Between an ultra-high-vacuum chamber's CF63 port and a CF40 instrument sits this flange, adding 20 mm at most and passing 80 l/s of air in molecular flow. About one axis, the port, 113.5 mm across, has eight M8 or 5/16 bolts on a 92.2 mm circle, a 77.2 mm knife edge and an 82.4 mm gasket; the instrument, 70 mm across and 12.7 mm thick, has six holes on 58.7 mm, a 41.9 mm edge and a 48.2 mm gasket with a 37 mm hole. Gaskets are 2 mm copper, profiles follow ISO 3669, and both hole patterns straddle one diameter. The instrument's 1/4-28 UNF screws, 22.2 mm long on 1.6 mm washers, enter from its side. Closing takes 300 N/mm of edge, bakes reach 450 °C, and joints are helium-tested from outside. Make 1,000 a year without dies or form inserts; boring bars' front relief is 3–5 degrees.

The instrument's screw circle falls inside the port's seal, so its threads must be blind or air enters the chamber. The screws engage 22.2 − 12.7 − 1.6 = 7.9 mm. Full thread to 9.5 mm and a drill point ending at 13.5 mm leave 2.8 mm of wall in a 17.5 mm disc.

That wall lies across the bar's grain, where inclusions could leak, so the stock is remelted 304. It is harder than the copper and keeps its strength better than aluminium in a bake. Dies are ruled out, so both sides are turned from a sawn slug, then drilled and milled. The boring bars cannot follow the 20 degree sealing flanks into the recess walls, so those are turned with a 55 degree insert of 0.2 mm nose radius, in a 93 degree external profiling holder set along the spindle. Its edges then stand 3 degrees clear of the wall and 180 − 93 − 55 = 32 degrees off the face, 12 more than the flank.

The 38.1 mm bore just clears the gasket's hole and passes about 91 l/s. Two grooves on each face, 1.3 mm deep at the recess wall, reach 0.3 mm beyond the closed gasket's face and let helium in.

The model, in build123d:

```python
"""Reducer flange."""

from math import radians, tan
from build123d import *

OUTSIDE_D = 113.5
THICKNESS = 17.5
BORE_D = 38.1
RIM_CHAMFER = 1
BORE_CHAMFER = 0.4
EDGE_BREAK = 0.1  # on the recess walls and leak-check grooves, where a burr would catch the gasket
TIP_DEPTH = 0.65
FLOOR_DEPTH = 1.2
OUTER_FLANK = 20  # degrees to the land, from the tip as far as the wall
INNER_FLANK = 30  # degrees to the axis
FLOOR_R = 0.4
ROOT_R = 0.2
LARGE_RECESS_D = 82.5
LARGE_TIP_D = 77.2
LARGE_SEAL = LARGE_RECESS_D, LARGE_TIP_D
BOLT_CIRCLE_D = 92.2
BOLT_COUNT = 8
BOLT_START = 180 / BOLT_COUNT  # the holes straddle the leak grooves
BOLT_HOLE_D = 8.4  # clears 5/16-24 and M8
HOLE_CHAMFER = 0.2
SMALL_RECESS_D = 48.3
SMALL_TIP_D = 41.9
SMALL_SEAL = SMALL_RECESS_D, SMALL_TIP_D
SCREW_CIRCLE_D = 58.7
SCREW_COUNT = 6
THREAD_D = 6.35
THREAD_DEPTH = 9.5  # full thread; the tap's lead runs on below it
THREAD_MOUTH_D = 6.8
TAP_DRILL_D = 5.5
TAP_DRILL_DEPTH = 12.5
DRILL_POINT = 140
GROOVE_W = 1.6
GROOVE_DEPTH = 1.3
GROOVE_RIM_DEPTH = 1.7  # those of the large face deepen toward the rim
SMALL_GROOVE_END = 38  # radius, just past the rim of the CF40 mate


def flank_depth(radius, tip_d):
    """Depth of the sealing flank under the land."""
    return TIP_DEPTH + (radius - tip_d / 2) * tan(radians(OUTER_FLANK))


def seal_profile(recess_d, tip_d):
    """(radius, height over the land), from the foot of the knife edge over its tip to the top of the wall."""
    wall, tip = recess_d / 2, tip_d / 2
    foot = tip - (FLOOR_DEPTH - TIP_DEPTH) * tan(radians(INNER_FLANK))
    return [(foot, -FLOOR_DEPTH), (tip, -TIP_DEPTH), (wall, -flank_depth(wall, tip_d)), (wall, 0)]


large_face = Plane.XY.offset(THICKNESS)
small_face = Plane.XY.rotated((0, 180, 0))
with BuildPart() as flange:
    # Disc with a chamfered rim
    with BuildSketch():
        Circle(OUTSIDE_D / 2)
    extrude(amount=THICKNESS)
    chamfer(flange.edges().filter_by(GeomType.CIRCLE), RIM_CHAMFER)

    # Gasket recess and knife edge in each face
    for face, seal in (large_face, LARGE_SEAL), (small_face, SMALL_SEAL):
        with BuildSketch(Plane(face.origin, face.x_dir, -face.y_dir)) as recess:
            Polygon((0, 0), (0, -FLOOR_DEPTH), *seal_profile(*seal), align=None)
            fillet(recess.vertices().group_by(Axis.X)[1], FLOOR_R)
            fillet(recess.vertices().group_by(Axis.X)[-1].sort_by(Axis.Y)[0], ROOT_R)
        revolve(mode=Mode.SUBTRACT)
        chamfer(flange.edges(Select.LAST).sort_by(face.location.z_axis)[-1], EDGE_BREAK)

    # Bore
    Hole(BORE_D / 2)
    chamfer(flange.edges(Select.LAST).filter_by(GeomType.CIRCLE), BORE_CHAMFER)

    # Bolt holes, chamfered at both ends
    for face in large_face, small_face:
        with Locations(face), PolarLocations(BOLT_CIRCLE_D / 2, BOLT_COUNT, BOLT_START):
            CounterSinkHole(BOLT_HOLE_D / 2, BOLT_HOLE_D / 2 + HOLE_CHAMFER, counter_sink_angle=90)

    # Blind tapped holes: thread, tap drill and drill point
    with Locations(small_face), PolarLocations(SCREW_CIRCLE_D / 2, SCREW_COUNT):
        CounterSinkHole(THREAD_D / 2, THREAD_MOUTH_D / 2, THREAD_DEPTH, counter_sink_angle=90)
        Hole(TAP_DRILL_D / 2, TAP_DRILL_DEPTH)
        with Locations((0, 0, -TAP_DRILL_DEPTH)):
            Cone(0, TAP_DRILL_D / 2, TAP_DRILL_D / 2 / tan(radians(DRILL_POINT / 2)),
                 align=(Align.CENTER, Align.CENTER, Align.MAX), mode=Mode.SUBTRACT)

    # Leak-check grooves of the large face, from the recess to the rim
    with BuildSketch(Plane.YZ.shift_origin(large_face.origin)):
        inner, outer = LARGE_RECESS_D / 2 - ROOT_R, OUTSIDE_D / 2
        Polygon((inner, 0), (inner, -GROOVE_DEPTH), (outer, -GROOVE_RIM_DEPTH), (outer, 0), align=None)
        mirror(about=Plane.YZ)
    extrude(amount=GROOVE_W / 2, both=True, mode=Mode.SUBTRACT)
    chamfer(flange.edges(Select.LAST).filter_by(Axis.Y).group_by(Axis.Z)[-1], EDGE_BREAK)

    # Leak-check grooves of the small face
    with BuildSketch(small_face):
        with PolarLocations((SMALL_RECESS_D / 2 + SMALL_GROOVE_END) / 2, 2, 90):
            SlotCenterToCenter(SMALL_GROOVE_END - SMALL_RECESS_D / 2, GROOVE_W)
    extrude(amount=-GROOVE_DEPTH, mode=Mode.SUBTRACT)
    chamfer(flange.edges(Select.LAST).filter_by(Axis.Y).group_by(Axis.Z)[0], EDGE_BREAK)

result = flange.part
```
